This is the rear wing of a toy formula car, 100,000 a year, and children will press on it: allow 20 N downward at x 302, y 0, z 81. Here x runs toward the tail from the front axle and z is measured from 32 mm below the axles. The wing stands on two lugs of a water tank at x 267, y ±24.5, with tops at z 56.5; each has a socket 4.35 mm across and 1 mm deep round a pilot hole for a 2.3 × 8 mm tapping screw driven from above. Between the lugs the tank's lid reaches z 58. A filler plug with a 16 mm head, from z 60.4 to 62.6, sits at x 264.5, y 0, and must lift straight out with the wing in place. Its strap, 4 mm wide and from z 60.4 to 61.4, runs back to a button on the lid at x 286.5, y 0, and must stay free.

Blades, end plates, fins and base are one ABS moulding, so there is nothing to glue. Two fins at y ±10.5 leave 18.7 mm between them, which lets the 16 mm plug lift out, and the base is cut away there. Under each screw a 7.2 mm foot stands on the lug, with its 4.2 mm pilot in the socket; the heads are sunk in wells. Only the feet may bear: the pilot is 0.8 mm long, which leaves 0.2 mm under it in the socket, and the undersides of base and fins lie at z 58.3, 0.3 mm above the lid. A 1 mm pilot and undersides at z 58 would leave no gap at either place, and a long pilot or a high lid would then hold the feet off the lugs.

The fins and end plates run both above and below the blades. Below a blade their walls draw back downward, and above it upward, so a plain two-part mould releases them without slides.

The load acts 35 mm behind the screws. The fins take it edge-on, about 17 mm deep at the foot, and are stiff. The 1.6 mm base has to twist between fin and foot, so that is where I would test first. The lid helps only once the fins' back ends have sunk the 0.3 mm onto it.

The part in CadQuery (millimetres):

```python
"""Rear wing."""

import math
import cadquery as cq

WALL = 1.5
DRAFT = 1  # degrees
RIB_DRAFT = 0.6  # degrees
CLEAR = 2.5
HEAD_ROOM = 4.9
WING_THICK = 1.8
REAR_PLATE = [(257.3, 62.5), (262, 90, 5), (299.5, 91.3, 4), (311, 85.5, 2), (303, 67, 5), (275, 67.8), (273.5, 62.5)]
REAR_PLATE_Y = (42.6, 44.2)  # its outer face, at the foot and at the top
REAR_FIN = [(256.8, 58.3), (261.5, 83.8, 5), (303.5, 88.3, 3), (309, 81.5, 1), (301, 76.5), (275, 71.8), (273.6, 58.3)]
REAR_FIN_Y = 10.5
REAR_BLADE = [(277.5, 75.8), (289, 77.2, 14), (297, 82.8, 20), (303, 88.3)]
REAR_CENTRE = [(277.5, 75.8), (290, 76.8, 14), (303, 81.3)]
REAR_BASE = [(0, 58.3), (30, 58.3, 12), (42.3, 62.6)]  # y, z: its underside, which clears the lid as the fins do
REAR_BASE_X = (257.2, 273.3)
REAR_WING_SCREW, REAR_WING_SEAT = (267, 24.5), 57.7  # the heads are sunk in wells
REAR_FOOT = 7.2
REAR_PILOT = (4.2, 0.8)  # across, long: its socket is 1 deep
TANK_RIM = 56.5
LID_TOP = 58


def slope(degrees):
    return math.tan(math.radians(degrees))


def both(half):
    """A closed outline from its half at +y."""
    return [*half, *((p[0], -p[1], *p[2:]) for p in reversed(half) if p[1])]


def outline(sketch, points, inset=0):
    """A closed wire on a workplane through corners (x, y) or (x, y, radius), moved inward by inset."""
    at = [cq.Vector(p[0], p[1]) for p in points]
    turn = math.copysign(1, sum(a.x * b.y - a.y * b.x for a, b in zip(at, at[1:] + at[:1])))
    ends = []
    for k, p in enumerate(at):
        a, b = (p - at[k - 1]).normalized(), (at[(k + 1) % len(at)] - p).normalized()
        corner = p + cq.Vector(-a.y - b.y, a.x + b.x) * (turn * inset / (1 + a.dot(b)))
        if len(points[k]) < 3 or not points[k][2]:
            ends.append((corner, corner))
            continue
        radius = max(points[k][2] - inset * turn * math.copysign(1, a.cross(b).z), 0.2)
        reach = radius * math.tan(a.getAngle(b) / 2)
        ends.append((corner - a * reach, corner + b * reach))
    sketch = sketch.moveTo(ends[0][1].x, ends[0][1].y)
    for start, end in ends[1:] + ends[:1]:
        sketch = sketch.lineTo(start.x, start.y)
        if start is not end:
            sketch = sketch.tangentArcPoint((end.x, end.y), relative=False)
    return sketch.close()


def prism(points, z0, z1, draft=DRAFT):
    """An outline raised from z0 to z1; it narrows toward z1 by the draft."""
    lower = outline(cq.Workplane("XY", origin=(0, 0, z0)), points)
    return outline(lower.workplane(offset=z1 - z0), points, abs(z1 - z0) * slope(draft)).loft(ruled=True)


def side_cut(points, y0=-100, y1=100):
    """An outline in x and z, carried across from y0 to y1."""
    return outline(cq.Workplane("XZ", origin=(0, y0, 0)), points).extrude(y0 - y1)


def end_cut(points, x0=-150, x1=350):
    """An outline in y and z, carried along from x0 to x1."""
    return outline(cq.Workplane("YZ", origin=(x0, 0, 0)), points).extrude(x1 - x0)


def turned(points, at):
    """An outline in radius and z, revolved about the upright axis at (x, y)."""
    return cq.Workplane("XZ", origin=(*at, 0)).polyline(points).close().revolve(360, (0, 0), (0, 1))


def plate(profile, y, thick, z0, draft=RIB_DRAFT):
    """An upright plate with that outline in x and z, so thick at z0 and thinner above."""
    top = max(p[1] for p in profile) + 1
    foot = min(p[1] for p in profile) - 1
    half = lambda z: thick / 2 - (z - z0) * slope(draft)
    return side_cut(profile, y - 5, y + 5).intersect(
        end_cut([(y - half(foot), foot), (y + half(foot), foot), (y + half(top), top), (y - half(top), top)])
    )


def blade(top, y0, y1):
    """A rear wing blade with that top outline, from y0 to y1."""
    under = [(x + (0.15 if k else -0.15), z - WING_THICK, *r) for k, (x, z, *r) in enumerate(top)]
    return side_cut(top + under[::-1], y0, y1)


foot, top = REAR_PLATE[0][1], REAR_PLATE[2][1]
y0, y1 = REAR_PLATE_Y
x0, x1 = REAR_BASE_X
lean = (y1 - y0) / (top - foot)
outer = lambda z, inward=0: (y0 + (z - foot) * lean - inward, z)

# Below a blade the walls draw back downward, and above it upward, as the mould's halves leave
below = lambda line, corner: side_cut([(corner[0] + 8, 50), (corner[0] + 0.1, corner[1] - 0.1), *((x - 0.2, z - 1) for x, z, *_ in line), (315, line[-1][1] - 1), (315, 50)])
inward, outward = (end_cut([(-y - 0.5, 50), (y + 0.5, 50), (y, 90), (-y, 90)]) for y in (REAR_FIN_Y - 0.85, outer(foot + 5, 1.75)[0]))

fin = (
    plate(REAR_FIN, REAR_FIN_Y, 2.3, REAR_BASE[0][1])
    .cut(below(REAR_CENTRE, REAR_FIN[-2]).intersect(inward))
    .cut(below(REAR_BLADE, REAR_FIN[-2]).intersect(inward.translate((0, 2 * REAR_FIN_Y, 0))))
)

under = below(REAR_BLADE, REAR_PLATE[-2])
end_plate = (
    side_cut(REAR_PLATE)
    .intersect(end_cut([outer(55), outer(95), outer(95, 5), outer(55, 3)]))
    .cut(end_cut([outer(55, 3), outer(95, 1.5), (30, 95), (30, 55)]).cut(under))
    .cut(under.intersect(outward))
)

side = end_plate.union(blade(REAR_BLADE, REAR_FIN_Y, y0 + 0.3)).union(fin)
wing = side.union(side.mirror("XZ")).union(blade(REAR_CENTRE, -REAR_FIN_Y, REAR_FIN_Y))

base = [(-y, *rest) for y, *rest in REAR_BASE[:0:-1]] + REAR_BASE[1:]
wing = wing.union(
    end_cut(base + [(y, z + WALL + 0.1, *r) for y, z, *r in base[::-1]]).intersect(
        prism(both([(x0, 29, 8), (x0 + 0.4, 44), (x1 - 1.6, 44), (x1, 29, 6)]), 57, 66)
    )
)
plug = 8.8 + 5 * slope(DRAFT)
wing = wing.cut(end_cut([(-8.8, 57), (8.8, 57), (plug, 62), (-plug, 62)]))  # clears the filler plug

# Feet with a chamfered pilot
across, long = REAR_PILOT
tip = across / 2 - long * slope(RIB_DRAFT)
feet = turned(
    [
        (0, LID_TOP + 1),
        (REAR_FOOT / 2, LID_TOP + 1),
        (REAR_FOOT / 2 - (LID_TOP + 1 - TANK_RIM) * slope(DRAFT), TANK_RIM),
        (across / 2, TANK_RIM),
        (tip, TANK_RIM - long + 0.3),
        (tip - 0.3, TANK_RIM - long),
        (0, TANK_RIM - long),
    ],
    REAR_WING_SCREW,
)

# Screw holes and the wells for their heads
wells = turned(
    [
        (0, 55),
        (CLEAR / 2, 55),
        (CLEAR / 2, REAR_WING_SEAT),
        (HEAD_ROOM / 2, REAR_WING_SEAT),
        (HEAD_ROOM / 2 + (62 - REAR_WING_SEAT) * slope(DRAFT), 62),
        (0, 62),
    ],
    REAR_WING_SCREW,
)
wing = wing.union(feet).union(feet.mirror("XZ")).cut(wells).cut(wells.mirror("XZ"))

result = wing
```
